A drone's camera tilts in a two-part housing, of which this is the front. Measure from the tilt axis, x along it and the lens toward −y. The rear half meets it at y = 0 with a drum 20.4 mm across and 23.2 wide; its 5.1 mm pivot bosses cross both end walls, and its two 1.4 mm screws enter 4 mm deep at x = ±6.8. The camera has a board 10 mm wide and 9 high, a holder ending at y = −10.35 and a 7 mm lens ending at −11.2. A trim ring, 13.8 x 1.4 mm, sits at y = −11.5. A gear 18 mm across fills x = 10.1 to 11.8; a 12 mm washer lies on x = −9.7. Below the lens, a pinion needs the left rim open from the seam to 52°, and the right rim must meet a fixed stop at 63°. The lens takes 20 N. Moulds have no slides; 100,000 a year.

Everything opens along the lens's axis, so the part is moulded in ABS with its pull that way and its parting at the seam. The drum's ends are drafted from there. Walls are 1.15 mm.

A short cone, blended into the drum by a 1.6 mm fillet, carries the lens. Its face has a seat 14 mm across and 1.1 mm deep for the trim ring, and a 7.2 mm hole for the lens. The holder stops against the wall behind that seat. Two notches in the seat's rim leave room for a stub on the ring's edge.

Inside, four ribs stand 0.03 mm off the sensor board's sides and keep the picture level. Two bosses take the screws in 1.1 mm pilots, 8 mm deep.

Both ends are sunk to x = ±9.7, so gear and washer lie mostly inside thin rims. The rims are cut away below: the left for the pinion, the right so that its end becomes the stop.

The part in CadQuery (millimetres):

```python
"""Pod front."""

from math import radians, tan
import cadquery as cq

DRAFT = 1.0
SLOPE = tan(radians(DRAFT))
TILT_UP = 23
TILT_RANGE = 113
POD_R, POD_HALF, POD_END = 10.2, 11.6, 9.7
SNOUT_L = 12.6
SNOUT_R = 8.2
BEZEL_R = 6.9
COLLAR_D = 4
POD_WALL = 1.15
POD_SCREW_X = 6.8
BEZEL_SEAT = 1.1
CAMERA_HALF, CLOCK_Z, RIM_NOTCH_ANGLE = 5, 3.9, 40
STOP_ANGLES = (189, 203)
STOP_SPARE = 4
RIM_GAP = (STOP_ANGLES[0] - TILT_UP - STOP_SPARE, STOP_ANGLES[1] - TILT_UP + TILT_RANGE + STOP_SPARE)
SCREW_D = 1.4
PILOT_D = 1.1


def drum(r, length):
    """A cylinder about X."""
    return cq.Workplane("XY").cylinder(length, r).rotate((0, 0, 0), (0, 1, 0), 90)


def prism(points):
    """An (x, y) polygon, 12 deep to both sides of the XY plane."""
    return cq.Workplane("XY", origin=(0, 0, -12)).polyline(points).close().extrude(24)


def pilot(x, depth):
    """Blind holes for thread-forming screws that come from the seam, with their lead-in."""
    return (
        cq.Workplane("XY")
        .polyline([(0, 0.1), (SCREW_D / 2 + 0.15, 0.1), (PILOT_D / 2, -0.3), (PILOT_D / 2, -depth), (0, -depth)])
        .close()
        .revolve(360, (0, 0, 0), (0, 1, 0))
        .translate((x, 0, 0))
        .mirror("YZ", union=True)
    )


def barrel(wall, half):
    """The pod's drum about X, its ends drafted both ways from the seam."""
    end = half - 12 * SLOPE
    return drum(POD_R - wall, 2 * half + 2).intersect(
        prism([(half, 0), (end, 12), (-end, 12), (-half, 0), (-end, -12), (end, -12)])
    )


def snout(wall):
    """The cone that carries the lens, about -y."""
    face = (wall + BEZEL_SEAT if wall else 0) - SNOUT_L
    return (
        cq.Workplane("XY")
        .polyline([(0, -3), (SNOUT_R + 1.1 - wall, -3), (SNOUT_R - wall, face), (0, face)])
        .close()
        .revolve(360, (0, 0, 0), (0, 1, 0))
        .rotate((0, 0, 0), (0, 1, 0), 90)
        .faces("<Y")
        .edges()
        .fillet(0.6)
    )


def pod_skin():
    return (
        barrel(0, POD_HALF)
        .union(snout(0))
        .edges()
        .filter(lambda e: e.geomType() == "BSPLINE")
        .fillet(1.6)
    )


def pod_sector(first, last, x0, x1, inner=0.0):
    """A wedge of the pod between two angles, which run from the lens over the top."""
    return (
        cq.Workplane("XY")
        .polyline([(x0, inner), (x1, inner), (x1, POD_R + 1), (x0, POD_R + 1)])
        .close()
        .revolve(last - first, (0, 0, 0), (1, 0, 0))
        .rotate((0, 0, 0), (1, 0, 0), 180 - last)
    )


def ribs(x, z, width, draft):
    """A rib on each side, from x outward, which widens from the seam toward the lens by the draft."""
    length = POD_END + 1 - x
    d = 12 * tan(radians(draft))
    return (
        cq.Workplane("XZ", origin=(x + length / 2, 0, z))
        .rect(length, width)
        .workplane(offset=12)
        .rect(length + 2 * d, width + 2 * d)
        .loft(ruled=True)
        .mirror("YZ", union=True)
    )


def pod_room():
    room = barrel(POD_WALL, POD_END - POD_WALL).union(snout(POD_WALL))
    room = room.cut(ribs(CAMERA_HALF + 0.15, 0, 3, DRAFT))  # screw bosses
    for z in (-CLOCK_Z, CLOCK_Z):  # four ribs clock the sensor board within 0.3 degrees
        room = room.cut(ribs(CAMERA_HALF + 0.03, z, POD_WALL, 0.55 * DRAFT))
    return room


def pod_recesses():
    """The sunk ends of the drum; the tilt gear lies in the left one."""
    lean = 0.55 * SLOPE * 12
    return drum(POD_R - POD_WALL, 26).cut(
        prism([(POD_END - lean, 12), (lean - POD_END, 12), (-POD_END - lean, -12), (POD_END + lean, -12)])
    )


# Where the pinion and the stop's finger pass the front half's rims.
pinion_gap = pod_sector(-100, -52, POD_END - 0.15, 13).rotate((0, 0, 0), (0, 0, 1), 0.6 * DRAFT)
stop_gap = pod_sector(260, RIM_GAP[1], -13, 0.15 - POD_END).rotate((0, 0, 0), (0, 0, 1), -0.6 * DRAFT)

collar_x = POD_END - POD_WALL - 0.1
collar_holes = (
    cq.Workplane("YZ", origin=(collar_x, 0, 0))
    .circle((COLLAR_D + 1.3) / 2)
    .extrude(12 - collar_x)
    .mirror("YZ", union=True)
)

bezel_recess = cq.Workplane("XZ", origin=(0, BEZEL_SEAT - SNOUT_L, 0)).circle(BEZEL_R + 0.1).extrude(BEZEL_SEAT + 1)

# two notches in the rim round the bezel
rim_notches = (
    cq.Workplane("XY")
    .box(2 * (SNOUT_R + 1), 1.7, 1.1, centered=(True, False, True))
    .translate((0, -SNOUT_L - 1, 0))
    .rotate((0, 0, 0), (0, 1, 0), -RIM_NOTCH_ANGLE)
)

lens_hole = cq.Workplane("XZ", origin=(0, -9, 0)).circle(7.2 / 2).extrude(SNOUT_L - 9)  # M7 lens barrel

result = (
    pod_skin()
    .cut(pod_room())
    .cut(pod_recesses())
    .cut(cq.Workplane("XY").box(30, 15, 30, centered=(True, False, True)))
    .cut(pinion_gap)
    .cut(stop_gap)
    .cut(pilot(POD_SCREW_X, 8))
    .cut(collar_holes)
    .cut(bezel_recess)
    .cut(rim_notches)
    .cut(lens_hole)
)
```
